We need the lower deck of a 130 g micro quadcopter, 500 a year. Datum is the middle of the four arm joints, x toward the tail.

- Arms lie flat underneath. Their M2 screws come up at (±10, ±10). The threads must stay put when a screw comes out, and one joint can push 112 N sideways.
- Six M2 posts, 4 mm hexagons, stand on top at (−43.3, ±9.5), (−22.7, ±9) and (40.9, ±8).
- Two upright camera sides, 1.5 mm thick, stand at y = ±9. Each has a tab 4.2 mm wide and 1.5 mm long, centred on x = −35.6.
- The controller's M2 holes are on a 25.5 or 26.5 mm square, centred on the datum.
- Propeller discs of 63.5 mm turn about (±35, ±45.6).

Stay under 4 g. The router can't take carbon or glass fibre.

Routed phenolic laminate, 1.5 mm thick, gives about 1,710 mm² × 1.5 × 1.4 g/cm³ = 3.6 g once the windows are cut. Their inside corners are 0.8 mm or more, which a 1.5 mm cutter leaves.

The arm holes are 3.3 mm, for press nuts whose flanges sit on top. A screw from below pulls them tighter in.

Set square, the controller's holes would fall 3.9 mm from the nuts, almost touching their 5.3 mm flanges. I turn the board by 45°. Two holes land on side ears at y = ±18 and two in short slots on the middle line. The slots take both squares. At the ears the larger board is 0.7 mm off and needs soft grommets.

The discs come within 13.9 mm of the middle line, so the edge beside the motors stays near 11 mm. The tab slots are 5.7 × 1.75 mm, which allows for scatter in sheet thickness.

The part in build123d (millimetres):

```python
"""Main plate."""

import math
from build123d import *

PLATE_T = 1.5
CORNER_R = 0.8  # least inside radius that the 1.5 router cutter leaves
SCREW_HOLE_D = 2.1
NUT_HOLE_D = 3.3
STACK_SQUARE = 20  # longer arm screws also carry a 20 x 20 controller stack
BOARD_SQUARE, LARGE_BOARD_SQUARE = 25.5, 26.5  # combined controller boards, turned by 45 degrees
QUARTERS = [(-1, -1), (-1, 1), (1, 1), (1, -1)]  # front left, front right, rear right, rear left
ARM_SCREWS = [(sx * STACK_SQUARE / 2, sy * STACK_SQUARE / 2) for sx, sy in QUARTERS]
FRONT_POST, MIDDLE_POST, REAR_POST = (-43.3, 9.5), (-22.7, 9), (40.9, 8)
POSTS = [(x, side * y) for x, y in (FRONT_POST, MIDDLE_POST, REAR_POST) for side in (-1, 1)]
MAIN_HALF = [(-47.3, 0, 12), (-46.1, 12.2, 2.6), (-36.5, 11, 25), (-28, 11.9, 25), (-18.5, 12, 8), (-11.3, 17, 3.5), (-4.4, 12.2, CORNER_R),
             (0, 25.8, 2.4), (4.4, 12.2, CORNER_R), (11.3, 17, 3.5), (20.5, 11.1, 18), (43.6, 11.1, 1.5), (44.9, 3, 1.5), (40.9, 0, 2)]
NOSE_WINDOW_HALF = [(-44.6, 0, 2), (-42.8, 5.8, CORNER_R), (-37.6, 4.6, 3), (-31.4, 0, 1)]
CAMERA_FLOOR_WINDOW = [(-33.6, 5.7, CORNER_R), (-27, 5.7, 1.5), (-23.4, 3, 1), (-23.4, 1.3, CORNER_R), (-27.4, 1.3, 2)]
HORSESHOE_HALF = [(-15.2, 0, 0), (-15.2, 2.8, 2.7), (-19.6, 2.8, 1.4), (-19.6, 5.7, 1.4), (-15.3, 5.7, 5), (-12.2, 3, 4), (-6.3, 3, 2.9), (-6.3, 0, 0)]
EAR_WINDOW = [(0, 6.7, 20), (4.7, 7.2, 1.9), (1.6, 15.9, 1.8), (-1.6, 15.9, 1.8), (-4.7, 7.2, 1.9)]
LEAD_WINDOW_HALF = [(7.6, 0, 1), (10.9, 4.7, 1), (16.4, 5.3, 1.2), (16.5, 0, 0)]
TAIL_SIDE_WINDOW = [(18.9, 3.3, 2.2), (24.2, 2.2, 1.2), (31.2, 6.9, CORNER_R), (25, 7, 20), (18.9, 8.2, 1.4)]
TAIL_WINDOW_HALF = [(26.4, 0, CORNER_R), (36.8, 5.6, CORNER_R), (39.4, 0, 1.2)]
BOARD_HOLE_R = BOARD_SQUARE / math.sqrt(2)
BOARD_SLOT_TRAVEL = (LARGE_BOARD_SQUARE - BOARD_SQUARE) / math.sqrt(2)
CHEEK_Y = 9  # middle of each camera plate
TAB_X = -35.6
TAB_SLOT_L, TAB_SLOT_W = 5.7, PLATE_T + 0.25  # room for the sheet's scatter


def outline(corners):
    """A face bounded by straight lines with a radius at each corner."""
    with BuildSketch() as sketch:
        with BuildLine():
            FilletPolyline(*[(x, y) for x, y, _ in corners], radius=[r for _, _, r in corners], close=True)
        make_face()
    return sketch.sketch


def flipped(corners):
    """The same corners on the other side of the middle line."""
    return [(x, -y, r) for x, y, r in reversed(corners)]


def whole(half):
    """A symmetric outline from its half; a point on the middle line with no radius is no corner."""
    corners = [c for c in half if c[1] or c[2]]
    return corners + flipped([c for c in corners if c[1]])


def cage_holes():
    """Screw holes for the six posts, and slots for the tabs of the camera sides."""
    with BuildSketch() as holes:
        with Locations(POSTS):
            Circle(SCREW_HOLE_D / 2)
        with Locations((TAB_X, -CHEEK_Y), (TAB_X, CHEEK_Y)):
            SlotOverall(TAB_SLOT_L, TAB_SLOT_W)
    return holes.sketch


windows = [whole(w) for w in (NOSE_WINDOW_HALF, HORSESHOE_HALF, LEAD_WINDOW_HALF, TAIL_WINDOW_HALF)]
windows += [side for w in (CAMERA_FLOOR_WINDOW, EAR_WINDOW, TAIL_SIDE_WINDOW) for side in (w, flipped(w))]
with BuildPart() as plate:
    extrude(outline(whole(MAIN_HALF)), amount=PLATE_T, dir=(0, 0, 1))
    for window in windows:
        extrude(outline(window), amount=PLATE_T, dir=(0, 0, 1), mode=Mode.SUBTRACT)
    extrude(cage_holes(), amount=PLATE_T, mode=Mode.SUBTRACT)
    with BuildSketch():
        with Locations(ARM_SCREWS):
            Circle(NUT_HOLE_D / 2)
        # Controller face: the slots on the middle line take both squares; at the ears the larger one needs its grommets' give
        with PolarLocations(BOARD_HOLE_R, 2, start_angle=90):
            Circle(SCREW_HOLE_D / 2)
        with PolarLocations(BOARD_HOLE_R + BOARD_SLOT_TRAVEL / 2, 2):
            SlotCenterToCenter(BOARD_SLOT_TRAVEL, SCREW_HOLE_D)
    extrude(amount=PLATE_T, mode=Mode.SUBTRACT)

result = plate.part
```
